- Base of a small camera quadcopter; carries everything else. 300 a year, no moulds.
- Datum: middle of the motors, x to the tail.
- Motors at (-38, ±49.5) and (38, ±44) mm, 15.3 mm across: four M2 threads on a 9 mm circle, 45° either side of the leads and opposite. Leads point inward, 78° (front) and 129° (rear) from the tail direction. Foot holes, 2.6 mm, lie 5 mm out, at 90, 180 and 270° from the leads. The turning shaft, 1.5 mm, stands 0.4 mm out of the foot's underside.
- Posts, 4.5 mm, M2: (-36.3, ±10.2), (56.3, ±6.4).
- Power board, 32 mm, cornerwise at (-3, 0): M2 screws from above, 18 mm fore, aft, left and right. Its underside needs air.
- Capacitor, 8 mm, lies across at x = -27.3, its axis 8.2 mm above the frame's top.
- Nose screws, M2: (-59.5, ±4.5).
- Receiver, 11 mm wide, x = 24 to 41.
- Each motor lifts 2 N. Falls from 1 m; full sun.

Four motors far from a small body call for a light lattice. ASA stands the sun, and filament printing needs no mould. The frame prints flat, 4.6 mm thick, with braces 2.9 mm wide: room for two beads along each side, so each brace is a closed box.

Every pad has three members. Even one arm alone would see 2 N × 49 mm / 10.2 mm³ = 9.6 MPa, or 11 MPa allowing for its hollow core. A landing on one motor is far harsher and must be tested. A swept point ahead of each front motor, and behind each rear one, takes knocks before the bell does.

Two pegs place each motor, and one hole lets air through its foot. Posts stand in seats 0.6 mm deep. The board's screws enter brass inserts, because threads in the print would wear. Under the board a 1 mm floor has a 29 mm opening for air. A small cradle carries the capacitor. Two hollow sockets with gussets stand beside the board.

The part in FreeCAD (millimetres):

```python
"""Frame."""

import math
import FreeCAD as App
import Part
from FreeCAD import Vector

FRAME_Z = 2
FRAME_T = 4.6
DECK = FRAME_Z + FRAME_T
M2_CLEAR = 2.4
M2_CLOSE = 2.3
INSERT_D, INSERT_H = 3, 3
LEAD_IN, PEG_D, PEG_H, PEG_HOLE = 0.3, 2.2, 1.2, 2.6  # the chamfer at a bore's mouth, and the pegs that place the motors
FRONT_MOTOR, REAR_MOTOR = (-38, 49.5), (38, 44)
FRONT_POST, REAR_POST = (-36.3, 10.2), (56.3, 6.4)
NOSE_SCREW = (-59.5, 4.5)
STACK_X = -3
ESC_PATTERN = 25.5
ESC_REACH = ESC_PATTERN / math.sqrt(2)
ESC_ENDS = [(STACK_X - ESC_REACH, 0), (STACK_X + ESC_REACH, 0)]
ESC_SIDES = [(STACK_X, -ESC_REACH), (STACK_X, ESC_REACH)]
BRACE_W, STRUT_W, PAD_D, PAD_BORE, CORNER_R, TIP_R, BOSS_D = 2.9, 3.5, 15, 4.6, 1, 0.7, 7
FRONT_ARM = ((-37, 46), (-30, 20), (-21, 0))
REAR_ARM = ((35, 40.5), (23, 20.5), (19, 0))
FRONT_BRACE = ((-59.6, 9.4), (-46.8, 28), (-42.2, 46))
REAR_BRACE = ((39.5, 40), (43, 22), REAR_POST)
SIDE_ARC = ((-33, 48), (2, 37.3), (33, 45.8))
FRONT_STRUT = (FRONT_POST, (-15.5, 18), (-3.4, 36.5))
REAR_STRUT = ((-2.6, 37), (4.6, 21), (19.7, 9.2))
CROSS_BAR = ((-7.5, 25.5), (4, 19))
NOSE_X, NOSE_HALF, NOSE_BAR, SPINE_W, FORK_X = -62, 10.8, 5, 6.4, 46
GUARD = [(-7, -1.5), (-8.2, 1.8), (-11.2, 3.5), (-11.2, 4.5), (-6, 6.9), (0, 7.3)]  # from the front pad's middle
FLOOR_T, FLOOR_VENT, FLOOR = 1, 29, [(-21, 0), (-26, 13), (-15.5, 18), (-7.5, 25.5), (4.6, 20), (19.7, 9.2), (19, 0)]
CRADLE, SPINE_SLOT, SPINE_SLOT_W = (3, 3.4), ((23, 0), (44, 0)), 2.4
SOCKET_AT, SOCKET_D, SOCKET_BORE, SOCKET_H = (5.2, 19.9), 6.4, 4.7, 6.9
GUSSET_L, GUSSET_T = 6, 2
POST_SEAT_D = 4.8
POST_SEAT = 0.6
FOOT_CIRCLE = 9
FOOT_SCREWS = [Vector(FOOT_CIRCLE / 2 * math.cos(math.radians(a)), FOOT_CIRCLE / 2 * math.sin(math.radians(a)), 0)
               for a in (45, 135, 225, 315)]
FOOT_VENTS = [Vector(0, FOOT_CIRCLE / 2 + 0.5, 0), Vector(-FOOT_CIRCLE / 2 - 0.5, 0, 0), Vector(0, -FOOT_CIRCLE / 2 - 0.5, 0)]
ROTORS = {"front left": (-1, FRONT_MOTOR, FRONT_ARM, 78, 170), "front right": (1, FRONT_MOTOR, FRONT_ARM, -78, 158),
          "rear right": (1, REAR_MOTOR, REAR_ARM, -129, 79), "rear left": (-1, REAR_MOTOR, REAR_ARM, 129, 106)}
CAPACITOR_AT = (-27.3, -5.5, 14.8)
CAPACITOR_D = 8
CAPACITOR_L = 8
GLUE_GAP = 0.05
UP = Vector(0, 0, 1)


def both(point):
    return [(point[0], -point[1]), point]


def whole(half):
    """A half outline and its mirror image, as one loop."""
    return half + [(x, -y) for x, y in half[::-1] if y]


def disc(point, radius, height=FRAME_T, z=0):
    """An upright cylinder."""
    return Part.makeCylinder(radius, height, Vector(*point) + UP * z)


def bar(a, b, width):
    """A straight member with round ends."""
    a, b = Vector(*a), Vector(*b)
    along = (b - a).normalize() * (width / 2)
    side = UP.cross(along)
    wire = Part.Wire([
        Part.makeLine(a - side, b - side),
        Part.Arc(b - side, b + along, b + side).toShape(),
        Part.makeLine(b + side, a + side),
        Part.Arc(a + side, a - along, a - side).toShape(),
    ])
    return Part.Face(wire).extrude(UP * FRAME_T)


def curved_bar(a, b, c, width):
    """A member along the arc through three points, with round ends."""
    a, b, c = Vector(*a), Vector(*b), Vector(*c)
    centre = Part.Circle(a, b, c).Center
    half = width / 2

    def beside(point, distance):
        return point + (point - centre).normalize() * distance

    def beyond(point):
        along = (point - centre).normalize().cross(UP)
        return point + along * (half if along.dot(point - b) > 0 else -half)

    wire = Part.Wire([
        Part.Arc(beside(a, half), beside(b, half), beside(c, half)).toShape(),
        Part.Arc(beside(c, half), beyond(c), beside(c, -half)).toShape(),
        Part.Arc(beside(c, -half), beside(b, -half), beside(a, -half)).toShape(),
        Part.Arc(beside(a, -half), beyond(a), beside(a, half)).toShape(),
    ])
    return Part.Face(wire).extrude(UP * FRAME_T)


def resized(face, amount):
    """The face with material added, or taken away, along all its edges."""
    outer = face.OuterWire
    holes = [Part.Face(w).makeOffset2D(-amount) for w in face.Wires if not w.isSame(outer)]
    return Part.Face(outer).makeOffset2D(amount).cut(holes).Faces[0]


def insert_hole(point):
    """The insert stops on a shoulder, and the screw runs on."""
    return [
        disc(point, INSERT_D / 2, INSERT_H, FRAME_T - INSERT_H),
        Part.makeCone(INSERT_D / 2, INSERT_D / 2 + LEAD_IN, LEAD_IN, Vector(*point) + UP * (FRAME_T - LEAD_IN)),
        disc(point, M2_CLEAR / 2),
    ]


def peg_body():
    peg = Part.makeCylinder(PEG_D / 2, PEG_H)
    return peg.makeChamfer(LEAD_IN, [e for e in peg.Edges if e.CenterOfMass.z > PEG_H - 0.01])


def motor_foot(name):
    side, (x, y), _, leads, _ = ROTORS[name]
    return App.Placement(Vector(x, side * y, 0), App.Rotation(UP, leads))


rail_y, peg = NOSE_HALF - BRACE_W / 2, peg_body()

# the members are drawn larger by CORNER_R all round, and the outline is then brought back in
extra = 2 * CORNER_R
members = []
for member in (FRONT_ARM, REAR_ARM, FRONT_BRACE, REAR_BRACE, SIDE_ARC, FRONT_STRUT, REAR_STRUT):
    members.append(curved_bar(*member, (STRUT_W if member == FRONT_STRUT else BRACE_W) + extra))
for a, b in (CROSS_BAR, ((NOSE_X + BRACE_W, rail_y), (FRONT_POST[0], rail_y)), ((FORK_X, 1), REAR_POST)):
    members.append(bar(a, b, BRACE_W + extra))
members.append(bar(ESC_SIDES[1], (STACK_X, CROSS_BAR[0][1] - 3), BRACE_W + extra))
for (x, y), way in ((FRONT_MOTOR, 1), (REAR_MOTOR, -1)):
    guard = [Vector(x + way * u, y + v, 0) for u, v in GUARD]
    middle = Vector(x, y, 0)
    wire = Part.Wire([
        Part.Arc(*guard[:3]).toShape(),
        Part.makeLine(guard[2], guard[3]),
        Part.Arc(*guard[3:]).toShape(),
        Part.makeLine(guard[5], middle),
        Part.makeLine(middle, guard[0]),
    ])
    members.append(Part.Face(wire).makeOffset2D(CORNER_R).extrude(UP * FRAME_T))
for point in (FRONT_MOTOR, REAR_MOTOR):
    members.append(disc(point, PAD_D / 2 + CORNER_R))
for point in (FRONT_POST, REAR_POST, SOCKET_AT, ESC_SIDES[1]):
    members.append(disc(point, BOSS_D / 2 + CORNER_R))
members += [m.mirror(Vector(0, 0, 0), Vector(0, 1, 0)) for m in members]
for point in ESC_ENDS:
    members.append(disc(point, BOSS_D / 2 + CORNER_R))
members.append(Part.makeBox(NOSE_BAR + extra, 2 * NOSE_HALF + extra, FRAME_T,
                            Vector(NOSE_X - CORNER_R, -NOSE_HALF - CORNER_R, 0)))
members.append(bar(ESC_ENDS[1], (FORK_X, 0), SPINE_W + extra))
members.append(bar(ESC_ENDS[0], (CAPACITOR_AT[0] - 1, 0), STRUT_W + extra))
for post in (FRONT_POST, REAR_POST):
    members.append(bar(*both(post), BRACE_W + extra))
plate = members[0].multiFuse(members[1:]).removeSplitter()
profile = [f for f in plate.Faces if f.CenterOfMass.z < 0.01][0]
profile = resized(profile, -CORNER_R - TIP_R)
profile = resized(profile, TIP_R)
frame = profile.extrude(UP * FRAME_T)

# the floor shields the power board's edges, and lets air reach its underside
loop = [Vector(x, y, 0) for x, y in whole(FLOOR)]
floor = Part.Face(Part.makePolygon(loop + loop[:1])).extrude(UP * FLOOR_T)
floor = floor.cut(disc((STACK_X, 0), FLOOR_VENT / 2, FLOOR_T))

# the capacitor's cradle
cradle = Part.makeBox(CRADLE[0], CRADLE[1], CAPACITOR_AT[2] - DECK,
                      Vector(CAPACITOR_AT[0] - CRADLE[0] / 2, -CRADLE[1] / 2, FRAME_T))
cradle = cradle.cut(Part.makeCylinder(CAPACITOR_D / 2 + GLUE_GAP, CAPACITOR_L,
                                      Vector(CAPACITOR_AT[0], -CAPACITOR_L / 2, CAPACITOR_AT[2] - FRAME_Z),
                                      Vector(0, 1, 0)))
added = [floor, cradle]

for foot, head in zip(*map(both, CROSS_BAR)):  # a gusset braces each socket along its cross bar
    along = (Vector(*foot) - Vector(*head)).normalize()
    across = along.cross(UP)
    corner = Vector(*head) + UP * FRAME_T - across * (GUSSET_T / 2)
    points = [corner + along * u + UP * v
              for u, v in ((0, 0), (GUSSET_L, 0), (1, SOCKET_H - 1), (0, SOCKET_H - 1), (0, 0))]
    added.append(Part.Face(Part.makePolygon(points)).extrude(across * GUSSET_T))
for point in both(SOCKET_AT):
    added.append(disc(point, SOCKET_D / 2, SOCKET_H, FRAME_T))
frame = frame.multiFuse(added).removeSplitter()

holes = [disc(point, SOCKET_BORE / 2, SOCKET_H, FRAME_T) for point in both(SOCKET_AT)]
for name in ROTORS:
    foot = motor_foot(name)
    holes.append(disc(foot.Base, PAD_BORE / 2))
    for point in FOOT_SCREWS:
        holes.append(disc(foot.multVec(point), M2_CLEAR / 2))
    for point in (FOOT_VENTS[1], FOOT_VENTS[1] * -1):  # opposite the leads, air passes through the motor's foot; under the leads the foot is closed
        holes.append(disc(foot.multVec(point), PEG_HOLE / 2))
holes.append(bar(*SPINE_SLOT, SPINE_SLOT_W))
for point in both(NOSE_SCREW):
    holes.append(disc(point, M2_CLEAR / 2))
for point in both(FRONT_POST) + both(REAR_POST):
    holes.append(disc(point, M2_CLOSE / 2))
    holes.append(disc(point, POST_SEAT_D / 2, POST_SEAT, FRAME_T - POST_SEAT))
    holes.append(Part.makeCone(POST_SEAT_D / 2, POST_SEAT_D / 2 + LEAD_IN, LEAD_IN,
                               Vector(*point) + UP * (FRAME_T - LEAD_IN)))
for point in ESC_ENDS + ESC_SIDES:
    holes += insert_hole(point)
frame = frame.cut(holes)

pegs = [peg.translated(motor_foot(name).multVec(point) + UP * FRAME_T)
        for name in ROTORS for point in (FOOT_VENTS[0], FOOT_VENTS[-1])]
frame = frame.multiFuse(pegs).removeSplitter()

result = frame
Part.show(result)
```
